Behind the plastic bezel of a bench chiller we need a frame that carries bezel and display and ties the case together at the front. It comes off forwards, bezel included, to reach the power supply. It bears key presses; the case sides take the lifting load.

Mm: x back from the case front, y from the middle (service side negative), z from the bench.

- Bezel: rests on x 0 and on a 40° slope rising from z 278; screw posts at y ±60, z 40 and 258, for 2.9 screws from behind.
- Display: body 94×26, face 9.5 before its board, to stand 1.5 proud of the slope. Centre 59 up the slope; board holes 108×29.
- Key plug: needs 36×13, centre 34.6 up the slope, y −36.
- Floor: top z 11, 4.8 holes at x 10, y ±40.
- Case, M3 screws: sides (inside y ±98.5), x/z 14/128, 48/307; top (underside z 341.5), x/y 78/0.
- Supply: starts at x 3.5, from z 65 to 255.

1,500 a year.

One sheet can follow the bezel's back: upright, then sloping at 40°, then level under the case top. It is 1.5 mm 5052 aluminium, laser-cut and folded, and it stays bare because the bezel and case hide it. The upright part leaves 2 mm to the supply. The bezel's screw heads stand 2.4 mm behind it, but lie above and below the supply.

- **Display.** Its opening is 96 × 28 mm, 1 mm clear all round. Three standoffs hold the board 8 mm behind the slope's face, so the display stands 9.5 − 8 = 1.5 mm proud. A fourth, at the board's lower hole at y −54, would have its centre 3.6 mm from the edge of the key plug's opening; a clinched M3 standoff needs about 6 mm, or the sheet bulges and grips it poorly. So that hole of the board stays empty; the other three carry the light display.
- **Sides.** Flanges 21 mm deep stiffen the upright part and hold one M3 nut each. On the slope, a 26 mm tab each side holds another.
- **Top.** The level ledge carries a clinched 8 mm post, which ends 0.3 mm under the case top and takes its screw.
- **Foot.** A 100 mm wide foot lies on the floor, with two clinched M4 nuts.

All these nuts are fixed in the sheet, because their screws go in from outside a closed case.

The model, in CadQuery:

```python
"""Front frame."""

from math import cos, radians, sin, tan
import cadquery as cq

REAR, FAR, UP = cq.Vector(1, 0, 0), cq.Vector(0, 1, 0), cq.Vector(0, 0, 1)
NEAR = -FAR
DOWN = -UP
BOTH = (-1, 1)
T = 1.5
BEND_R = 1.5
RELIEF = 4
CASE_PLAY = 0.3
FLANGE, TAB_W, SCREW_IN = 18, 26, 10
M3_CLINCH, M4_CLINCH = 4.2, 5.4
HALF = 100
BOTTOM = 8
TOP = 343
SLOPE, SLOPE_X, KNEE_Z = radians(40), 67, 278
INNER, BASE_Z, FLOOR, CEILING = HALF - T - CASE_PLAY, BOTTOM + T, BOTTOM + 2 * T, TOP - T
CHASSIS_TOP = CEILING - CASE_PLAY
PANEL_DROP = 49
LCD_V = 15
KEY_PLUG = (36, -9.5)
LCD_HOLES = [(54 * i, 14.5 * j) for i in BOTH for j in BOTH]  # 20 x 2 character module
POST = 8
PANEL = cq.Plane(
    (SLOPE_X - PANEL_DROP * cos(SLOPE), 0, TOP - PANEL_DROP * sin(SLOPE)), NEAR, (-sin(SLOPE), 0, cos(SLOPE))
)
FRAME_SLOPE = cq.Workplane(PANEL).workplane(offset=(KNEE_Z - TOP) * cos(SLOPE) + SLOPE_X * sin(SLOPE)).plane
PANEL_OPENINGS = [((0, LCD_V), 96, 28), (KEY_PLUG, 36, 13)]  # for the display and the keys' plug

FRAME_SCREWS = [(48, 307), (14, 128)]
TOE_SCREWS = [(SCREW_IN, 40 * s) for s in BOTH]
LCD_POSTS = [(u, LCD_V + v) for u, v in LCD_HOLES if u < 0 or v > 0]  # none at the corner too near the key plug's opening
BEZEL_SCREWS = [(60 * s, z) for s in BOTH for z in (40, 258)]
TOP_POST = (78, 0)


def flange(body, corner, out, up, width, height):
    """Folds a flange between two reliefs; corner is the middle of its outer edge."""
    section = cq.Plane(corner, out, out.cross(up))
    relief = cq.Workplane(section).center(0, T / 2).box(2 * RELIEF, T, width + 2 * RELIEF)
    r = BEND_R + T
    fold = (
        cq.Workplane(section)
        .workplane(offset=-width / 2)
        .moveTo(-RELIEF, 0)
        .lineTo(-r, 0)
        .tangentArcPoint((0, r), relative=False)
        .lineTo(0, height)
        .lineTo(-T, height)
        .lineTo(-T, r)
        .tangentArcPoint((-r, T), relative=False)
        .lineTo(-RELIEF, T)
        .close()
        .extrude(width)
    )
    return body.cut(relief).union(fold)


def holes(body, plane, points, d, depth=3 * T):
    """Drills from this plane, against its normal, to this depth."""
    return body.copyWorkplane(cq.Workplane(plane)).pushPoints(points).hole(d, depth)


# the inner corners of the sheet's two bends
knee, ledge = KNEE_Z - T * tan(radians(45) - SLOPE / 2), CHASSIS_TOP - POST
ledge_x = T + (ledge - knee) / tan(SLOPE)
outer_ledge_x = (ledge + T - KNEE_Z) / tan(SLOPE)

frame = (
    cq.Workplane("XZ", origin=(0, INNER, 0))
    .polyline(
        [
            (0, FLOOR),
            (0, KNEE_Z),
            (outer_ledge_x, ledge + T),
            (SLOPE_X + FLANGE, ledge + T),
            (SLOPE_X + FLANGE, ledge),
            (ledge_x, ledge),
            (T, knee),
            (T, FLOOR),
        ]
    )
    .close()
    .extrude(2 * INNER)
)
for x, z, radius in [
    (0, KNEE_Z, BEND_R + T),
    (outer_ledge_x, ledge + T, BEND_R + T),
    (T, knee, BEND_R),
    (ledge_x, ledge, BEND_R),
]:
    frame = frame.edges("|Y").edges(cq.selectors.NearestToPointSelector((x, 0, z))).fillet(radius)

frame = flange(frame, cq.Vector(0, 0, FLOOR), DOWN, REAR, 100, 17)
for s in BOTH:
    frame = flange(frame, cq.Vector(0, s * INNER, 110), FAR * s, REAR, 160, 21)
    frame = flange(frame, FRAME_SLOPE.toWorldCoords((-s * INNER, 11, 0)), FAR * s, -FRAME_SLOPE.zDir, TAB_W, 16)

for at, w, h in PANEL_OPENINGS:
    opening = cq.Sketch().rect(w, h).vertices().fillet(1)
    frame = frame.cut(cq.Workplane(FRAME_SLOPE).pushPoints([at]).placeSketch(opening).extrude(-T))

frame = holes(frame, cq.Plane((0, -HALF, 0), REAR, NEAR), FRAME_SCREWS, M3_CLINCH, 2 * HALF)
frame = holes(frame, FRAME_SLOPE, LCD_POSTS, M3_CLINCH)
frame = holes(frame, cq.Plane((0, 0, ledge + T), REAR, UP), [TOP_POST], M3_CLINCH)
frame = holes(frame, cq.Plane((0, 0, BASE_Z), REAR, DOWN), TOE_SCREWS, M4_CLINCH)
frame = holes(frame, cq.Plane((0, 0, 0), NEAR, -REAR), BEZEL_SCREWS, 4)

result = frame
```
